One junction box stands on the measuring machine's table. Design its lower part.

Datum: the box's centre at the table; x along it, y to the back, z up.

- **Table:** M4 screws at x −68 and 60, y ±22.
- **Board:** 159 x 74, from x −83 to 76, underside at z 8. Its press-in posts, 4.2 in diameter, stand at x −57 and 71.5, y ±32.
- **Left end:** the board's 37-pin socket, centre z 15.9, jack screws 63.5 apart. Its 6.2 mm nose enters the wall from inside. Also an M16 socket at y 0 and an M4 earth screw at y −24, both at z 36.
- **Back:** six M12 glands from x −44, z 34, and four M8 glands from x −33.5, z 14, all 21 apart. The M8 threads reach 4.5 inside.
- **Lid:** underside at z 49.6, on pillars.

The box must carry the protective earth.

For a single earthed box, folded sheet needs no tooling and conducts by itself. I use 1.52 mm 5052-H32, which takes a 1.6 mm inside bend. All openings are cut in the flat, then four walls are folded up. The corners stay open, so the folds do not collide and nothing is welded.

The outline is 170 x 92 mm. Inside, the board has 0.5 mm at its socket end and 7.5 at the other. It can thus go in slid back by 7, and then forward to push the 6.2 mm nose through the wall. The 7.5 mm along the back clears the M8 gland threads.

The socket's opening is 59.1 x 11.4 mm, crossed by a slot for the jack screws. The walls end at 49.4, 0.2 under the lid, so the lid rests on its pillars and not on a folded edge.

The model, in CadQuery:

```python
"""Box tray."""

import cadquery as cq

CLEARANCE = {3: 3.4, 4: 4.5, 5: 5.5, 6: 6.6, 8: 9.0}
WEST = (-1, 0, 0)
NORTH = (0, 1, 0)
SOUTH = (0, -1, 0)
BOX_L = 170
BOX_W = 92
BOX_H = 49.4
SHEET = 1.52
BEND_R = 1.6
BOX_SCREWS = [(x, y) for x in (-68, 60) for y in (-22, 22)]  # into the table
BOX_RELIEF, STANDOFF_D = 1.6, 4.2
BOARD_T = 1.6
STANDOFF = 8
BOARD_SCREWS = [(x, y) for x in (-57, 71.5) for y in (-32, 32)]
GLANDS, GLAND_Z, GLAND_HOLE = [-44 + 21 * i for i in range(6)], 34, 12.2
LEAD_GLANDS, LEAD_GLAND_Z, LEAD_GLAND_HOLE = [x + 10.5 for x in GLANDS[:4]], 14, 8.2
DSUB_CUTOUT = (59.1, 11.4)
DSUB_CORNER = 2
DSUB_Z = STANDOFF + BOARD_T + 6.3
DSUB_SCREWS = 63.5
DSUB_SLOT = (DSUB_SCREWS + 3.1, 3.1)
POWER_HOLE, POWER_AT, EARTH_AT = 16.2, (0, 36), (24, 36)
END_HOLES = [(POWER_HOLE, POWER_AT), (CLEARANCE[4], EARTH_AT)]
BEND = BEND_R + SHEET
BOX_BACK = cq.Plane(origin=(0, BOX_W / 2, 0), xDir=WEST, normal=NORTH)
BOX_END = cq.Plane(origin=(-BOX_L / 2, 0, 0), xDir=SOUTH, normal=WEST)


def tray_section(plane, width):
    return (
        cq.Workplane(plane)
        .moveTo(-width / 2, BOX_H)
        .lineTo(-width / 2, BEND)
        .tangentArcPoint((BEND, -BEND))
        .lineTo(width / 2 - BEND, 0)
        .tangentArcPoint((BEND, BEND))
        .lineTo(width / 2, BOX_H)
        .lineTo(width / 2 - SHEET, BOX_H)
        .lineTo(width / 2 - SHEET, BEND)
        .tangentArcPoint((-BEND_R, -BEND_R))
        .lineTo(-width / 2 + BEND, SHEET)
        .tangentArcPoint((-BEND_R, BEND_R))
        .lineTo(-width / 2 + SHEET, BOX_H)
        .close()
    )


def make_box_tray():
    tray = tray_section("YZ", BOX_W).extrude(BOX_L / 2 - BEND - BOX_RELIEF, both=True)
    tray = tray.union(
        tray_section("XZ", BOX_L).extrude(BOX_W / 2 - BEND - BOX_RELIEF, both=True)
    )

    back = cq.Workplane(BOX_BACK)
    tray = (
        tray.copyWorkplane(back)
        .pushPoints([(-x, GLAND_Z) for x in GLANDS])
        .hole(GLAND_HOLE, SHEET)
        .pushPoints([(-x, LEAD_GLAND_Z) for x in LEAD_GLANDS])
        .hole(LEAD_GLAND_HOLE, SHEET)
    )

    end = cq.Workplane(BOX_END)
    dsub = (
        cq.Workplane(BOX_END)
        .center(0, DSUB_Z)
        .rect(*DSUB_CUTOUT)
        .extrude(-SHEET)
        .edges("|X")
        .fillet(DSUB_CORNER)
    )
    slot = cq.Workplane(BOX_END).center(0, DSUB_Z).slot2D(*DSUB_SLOT).extrude(-SHEET)
    tray = tray.cut(dsub.union(slot))
    for d, at in END_HOLES:
        tray = tray.copyWorkplane(end).pushPoints([at]).hole(d, SHEET)

    floor = cq.Workplane("XY", origin=(0, 0, SHEET))
    return (
        tray.copyWorkplane(floor)
        .pushPoints(BOARD_SCREWS)
        .hole(STANDOFF_D, SHEET)
        .pushPoints(BOX_SCREWS)
        .hole(CLEARANCE[4], SHEET)
    )


result = make_box_tray()
```
